A plastic water tank, 800 wide and 190 front to back with 30 mm corner radii, stands on the deck of a small sweeper and must not creep sideways. Full, it weighs 700 N; at 0.4 g sideways its clamps and friction hold all but about 100 N. Design the stop for one end; the same part serves both ends, so 400 a year. The only place to stand it is a 30 wide steel cross tube, whose centre lies 30 behind the tank's rear face and whose top is 3 below the tank's underside. The tank needs 7 of play at each end for heat and moulding scatter, and a hose fitting sticks out of that end 45 ahead of the tank's middle.

Pressing on a rounded corner would let the tank ride round the stop, so contact has to be on the flat of the end face. That flat starts 60 ahead of the tube's centre and 33 above its top.

I therefore make a flat plate with a foot 24 wide on the tube and an arm that leans forward to 90, reaching heights of 35 to 70. It overlaps the flat by 30 and stays well clear of the hose fitting.

It is 4 mm S235. With 100 N acting 52 up and 75 ahead of the foot, the foot sees 81 MPa in bending and 65 MPa in torsion, about 140 MPa combined. The outer corners have 8 mm radii, since hands reach in here.

The part is laser cut with no bends, welded upright 7 from the tank, and powder coated. Being flat, it suits either end.

The model, in build123d:

```python
"""Tank stop."""

from functools import cache
from build123d import *

CHEEK_T = 4
Z = Vector(0, 0, 1)


def outline(points, r=0):
    """A closed sketch through corners; a corner may carry its own radius."""
    with BuildSketch() as sketch:
        Polygon(*[p[:2] for p in points], align=None)
        for p in points:
            if radius := p[2] if len(p) > 2 else r:
                fillet(sketch.vertices().sort_by_distance(p[:2])[0], radius)
    return sketch.sketch


def pad(sketch, amount, direction=Z, mode=Mode.ADD, taper=0):
    extrude(sketch, amount, dir=direction, mode=mode, taper=taper)


@cache
def make_tank_stop():
    """It stands on the cross tube and reaches forward past the tank's end. Origin on the tube's top, over its centre; x runs aft, y up."""
    with BuildPart() as p:
        pad(outline([(-12, 0), (12, 0), (12, 40, 8), (-40, 70, 8), (-90, 70, 8), (-90, 35, 8)]), CHEEK_T)
    return p.part


result = make_tank_stop()
```
